The inlet of a pump that stands up inside a soap bottle is some 19 mm above the floor, and soap below that height would be lost. This piece must lead soap up to it from floor level. Heights are from the pump's flat deck, which lies 0.5 mm above the bottle's floor. A tube 11 mm across rises from the deck to 18.2 mm, with the inlet on top and a rubber tail up to 25 mm. Round the tube runs a bead, 11.6 mm across, with its catch at 1.3 mm, for holding on. Above the bead, from 3.3 mm, the tube tapers to 10.5 mm across at its top. All of it must pass through a 32.4 mm neck. Each stroke draws 0.8 mL of soap, of up to 50 mPa s. 100,000 pieces a year.

A closed bell over the tube works as a siphon: soap enters at the rim, climbs between bell and tube, and turns down into the inlet. I mould it in PP with a 1 mm wall. It is 15.6 mm across at the rim, well inside the neck, and 30 mm high, which leaves 4 mm above the rubber tail.

The rim stands on the deck. Three notches in it, each 80° wide and only 0.8 mm high, let soap in as low as the deck allows.

Between them, three narrow ribs reach inward to the tube and are notched 0.3 mm for its bead. The thin wall between the ribs is the spring of this snap. The gap round the tube is 1.3 mm at the rim, open except for the ribs. The mould's cavity leaves first, so the wall is free to bulge as the ribs strip off the core.

The model, in FreeCAD:

```python
"""Intake shroud. Leads soap from the level of the bottle's floor up to the inlet ports."""

import FreeCAD as App
import Part
from FreeCAD import Vector

WALL = 1.2
THIN_WALL = 1
DRAFT = 0.01
LEAD_IN = 0.4
BEAD = 0.3
BEAD_L = 2
SOAP_R = 4.25
SHROUD_R, SHROUD_H, SHROUD_RIBS, SHROUD_RIB_ANGLE, SHROUD_CATCH_H = 6.8, 30, 3, 8, 1.3
INTAKE_H, INTAKE_ANGLE = 0.8, 80
TUBE_R = SOAP_R + WALL + 0.05

ORIGIN, X_AXIS, Z_AXIS = Vector(0, 0, 0), Vector(1, 0, 0), Vector(0, 0, 1)


def sectors(corners, angle, count, turn=0, taper=1):
    """A pattern of ring sectors whose sides lean in toward the top by taper."""
    reach = 3 * SHROUD_R
    left = Part.makeBox(2 * reach, reach, 2 * SHROUD_H, Vector(-reach, -reach, -SHROUD_H / 2))
    left = left.rotated(ORIGIN, X_AXIS, taper).rotated(ORIGIN, Z_AXIS, angle / 2)
    right = Part.makeBox(2 * reach, reach, 2 * SHROUD_H, Vector(-reach, 0, -SHROUD_H / 2))
    right = right.rotated(ORIGIN, X_AXIS, -taper).rotated(ORIGIN, Z_AXIS, -angle / 2)
    points = [Vector(0, -r, z) for r, z in corners]
    ring = Part.Face(Part.makePolygon(points + points[:1])).revolve(ORIGIN, Z_AXIS, 180)
    one = ring.common(left).common(right)
    return [one.rotated(ORIGIN, Z_AXIS, turn + i * 360 / count) for i in range(count)]


def snap_bead(r, catch, depth):
    """A ring bead, or its groove, from the 45 degree catch up over the lead-in; a negative depth points inward."""
    return [(r, catch), (r + depth, catch + abs(depth)), (r + depth, catch + 2 * abs(depth)), (r, catch + BEAD_L)]


def intakes():
    """The notches in the shroud's rim, between its ribs."""
    return sectors([(TUBE_R, 0), (SHROUD_R + 3, 0), (SHROUD_R + 2.5, INTAKE_H), (TUBE_R, INTAKE_H)],
                   INTAKE_ANGLE, SHROUD_RIBS, turn=180 / SHROUD_RIBS, taper=5)


def rounded_cone(r1, r2, height, fillet):
    """An upright cone with its top edge rounded."""
    cone = Part.makeCone(r1, r2, height)
    return cone.makeFillet(fillet, [e for e in cone.Edges if e.BoundBox.ZMin > height - 0.1])


top, ceiling = SHROUD_R - DRAFT * SHROUD_H, SHROUD_H - THIN_WALL

shell = rounded_cone(SHROUD_R + THIN_WALL, top + THIN_WALL, SHROUD_H, 3).cut(
    rounded_cone(SHROUD_R, top, ceiling, 3 - THIN_WALL))

ribs = sectors(
    [(TUBE_R + LEAD_IN, 0), (SHROUD_R + 0.5, 0), (top + 0.1, ceiling - 0.2), (TUBE_R - DRAFT * ceiling, ceiling + 0.2),
     *snap_bead(TUBE_R, SHROUD_CATCH_H, BEAD)[::-1], (TUBE_R, 2 * LEAD_IN)],
    SHROUD_RIB_ANGLE, SHROUD_RIBS, taper=-0.6)  # ribs, notched for the bead; the wall is their spring

result = shell.cut(intakes()).fuse(ribs).removeSplitter()
Part.show(result)
```
